Design the heat jacket for the upright steam chamber of a clinic autoclave, which runs at up to 134 °C on 3 kW of heaters inside a closed cabinet. The chamber's shell is 346 mm in outside diameter, and the jacket stands on the tops of four 6 mm thick legs; with heights taken from there and angles anticlockwise from the right, it has to clear two 6 mm reinforcing plates, each 40° wide, at 45° and 225° from 237 mm up, and two pipe sockets at 90° that stand 13 mm out, one of 22 mm diameter at 115 mm and one of 30 mm at 215 mm. The flange above starts at 387 mm, the cabinet's walls are 244 mm from the chamber's axis, and 1,500 jackets are needed a year.

Needled glass felt stands 134 °C and bends round the shell. It is cut flat with a steel-rule die, cut-outs included, and wrapped until its ends meet.

At 12 mm thick and 355 mm high, with about 0.05 W/m K, it passes 0.05 × 0.40 m² × 110 K / 0.012 m = 183 W, about 6% of the heaters' power. The 13 mm sockets still stand 1 mm proud, so fittings can be screwed home without crushing the felt.

Two notches, 46° wide and open at the top, start 7 mm below the reinforcing plates and leave 3° at each side. The felt therefore lies flat on the shell instead of bridging a 6 mm step. Two windows about 36 mm square leave 3 mm round the larger socket.

Below the windows 97 mm of felt runs round without a cut-out, and between them 64 mm. Strap clamps can pull it tight there.

The part in OpenSCAD (millimetres):

```openscad
// Insulation.

$fn = 360;

CAB = 490;
WALL = CAB / 2;
BORE = 340;
PLATE = 3;
R_OUT = BORE / 2 + PLATE;
LEG_Z = 475;
TEE_Z = 590;
RELIEF_Z = 690;
WRAP_T = 12;
WRAP_TOP = 830;
WRAP_NOTCHES = [[225, 46, 705], [45, 46, 705]];  // middle, degrees, floor
WRAP_WINDOWS = [for (z = [TEE_Z, RELIEF_Z]) [90, 12, z - 18, z + 18]];
EPS = 0.1;


module ring(outside, bore, high) {
    difference() {
        cylinder(d = outside, h = high);
        translate([0, 0, -EPS])
            cylinder(d = bore, h = high + 2 * EPS);
    }
}

module sector(middle, span, floor_z, roof_z) {
    translate([0, 0, floor_z - LEG_Z])
        rotate([0, 0, middle - span / 2])
            rotate_extrude(angle = span)
                square([WALL, roof_z - floor_z]);
}


difference() {
    ring(2 * (R_OUT + WRAP_T), 2 * R_OUT, WRAP_TOP - LEG_Z);
    for (notch = WRAP_NOTCHES)
        sector(notch[0], notch[1], notch[2], WRAP_TOP + EPS);
    for (window = WRAP_WINDOWS)
        sector(window[0], window[1], window[2], window[3]);
}
```
